- Removable floor under a flail rotor's pulley. With it off, the rotor can drop out of the deck.
- Datum: x rearward, y to the right, z up.
- Deck wall: outer face at y 254, with M6 threads at (x 72, z 140) and (204,140). A 27 slot runs down it from the rotor at x 146; the bearing, bolted against the wall's inner face at y 250, covers the slot down to z 168.5, and the pan must cover it from there to its own floor, with no gap over 2 mm.
- Pulley: lowest point z 132.7, y 262 to 297.
- Belt guard: sheet from y 300 to 301.5, dropping in from above. Two tabs, 30 wide at x 90 and 165, need locating. Its front flange ends at x 53.5.
- The next floor strip starts at x 215, underside at z 122. It climbs rearward at 15° and its end is cut square, so its upper edge reaches x 214.5.
- Chassis wall at y 307. With the deck low, a wheel axle ending at y 304 comes up beside the pan near x 219.
- Stones, wet grass, washing. 300 yearly.

An angle of 2 mm S235, with a block of 4 mm S235 on its back, answers both closing jobs: its upright leg covers the wall's slot, its floor lies under the pulley. It is laser-cut and bent once, the block is welded on, and two bolts free it when the guard is out.

The upright leg rises to z 168, 0.5 mm below the bearing's lower edge. But the bearing lies on the wall's inner face and the leg on its outer one, so through the wall's thickness the leg alone would leave a gap of 4 mm into the belt space, twice the 2 mm allowed. A block 25 wide, 20 high and 4 thick is therefore welded by its lower edge to the back of the leg at x 146, with its top at z 168. It fills the slot to within 0.5 mm of the bearing and 1 mm of each side, and slides down the slot when the pan is taken off. The floor's upper face is at 124, which leaves 8.7 mm under the pulley. Lengthwise the pan runs from x 55 to 214, with 1.5 mm to the guard's flange and 0.5 to the upper edge of the next strip.

The guard needs no screws down here. Its tabs stand in two slots, 32 × 2, which give 0.25 mm on each face of the sheet. The floor extends to y 305 to leave metal outside those slots.

Behind x 188 that rim would meet the wheel's axle when the deck is low. There the floor is cut back to 301.5, flush with the guard, and clears the axle's end by 2.5 mm.

The part in FreeCAD (millimetres):

```python
"""Belt pan."""

import math
import FreeCAD as App
import Part
from FreeCAD import Vector

GUARD_T = 1.5
THIN = 2
PLATE = 4
CHEEK_Y = 250  # inner face
TAB_PLAY = 0.25
BELT_PAN_FROM, BELT_PAN_TOP, BELT_PAN_Y = 52, 168, 305
BELT_PAN_BOLTS, GUARD_TAB_X, GUARD_TAB_W = [(72, 140), (204, 140)], (90, 165), 30
BELT_PAN_RELIEF = 188  # behind this the pan ends flush with the guard, and passes the road wheel's axle
SLOT_X, SLOT_BLOCK_W, SLOT_BLOCK_H = 146, 25, 20  # the block fills the deck wall's slot under the bearing
GUARD_Y = 300
CHEEK_OUT = CHEEK_Y + PLATE


def folded(x, y0, y1, z0, z1, t):
    """The section of a bent sheet: an upright at y0 and a floor at z0, with an inner bend radius of t."""
    def bend(r, degrees):
        a = math.radians(degrees)
        return Vector(x, y0 + 2 * t + r * math.cos(a), z0 + 2 * t + r * math.sin(a))

    outer = [bend(2 * t, a) for a in (180, 225, 270)]
    inner = [bend(t, a) for a in (270, 225, 180)]
    edges = [
        Part.makeLine(Vector(x, y0, z1), outer[0]),
        Part.Arc(*outer).toShape(),
        Part.makeLine(outer[2], Vector(x, y1, z0)),
        Part.makeLine(Vector(x, y1, z0), Vector(x, y1, z0 + t)),
        Part.makeLine(Vector(x, y1, z0 + t), inner[0]),
        Part.Arc(*inner).toShape(),
        Part.makeLine(inner[2], Vector(x, y0 + t, z1)),
        Part.makeLine(Vector(x, y0 + t, z1), Vector(x, y0, z1)),
    ]
    return Part.Face(Part.Wire(edges))


(rear, low), y = (215, 122), GUARD_Y + GUARD_T / 2
start = BELT_PAN_FROM + 2 * GUARD_T
pan = folded(start, CHEEK_OUT, BELT_PAN_Y, low, BELT_PAN_TOP, THIN).extrude(Vector(rear - 1 - start, 0, 0))

slot_w, slot_h = GUARD_TAB_W + 2, GUARD_T + 2 * TAB_PLAY
cuts = [Part.makeBox(slot_w, slot_h, THIN, Vector(x - slot_w / 2, y - slot_h / 2, low)) for x in GUARD_TAB_X]

relief_y = GUARD_Y + GUARD_T
relief = Part.makeBox(rear + 10 - BELT_PAN_RELIEF, BELT_PAN_Y + 10 - relief_y, THIN, Vector(BELT_PAN_RELIEF, relief_y, low))
upright = [e for e in relief.Edges if abs(e.Vertexes[0].Z - e.Vertexes[1].Z) > THIN / 2]
cuts.append(relief.makeFillet(2, upright))

for x, z in BELT_PAN_BOLTS:
    cuts.append(Part.makeCylinder(7 / 2, THIN, Vector(x, CHEEK_OUT, z), Vector(0, 1, 0)))
pan = pan.cut(cuts)

# The block, as thick as the deck wall, is welded to the leg's back by its lower edge
block = Part.makeBox(SLOT_BLOCK_W, PLATE, SLOT_BLOCK_H, Vector(SLOT_X - SLOT_BLOCK_W / 2, CHEEK_Y, BELT_PAN_TOP - SLOT_BLOCK_H))

result = pan.fuse(block).removeSplitter()
Part.show(result)
```
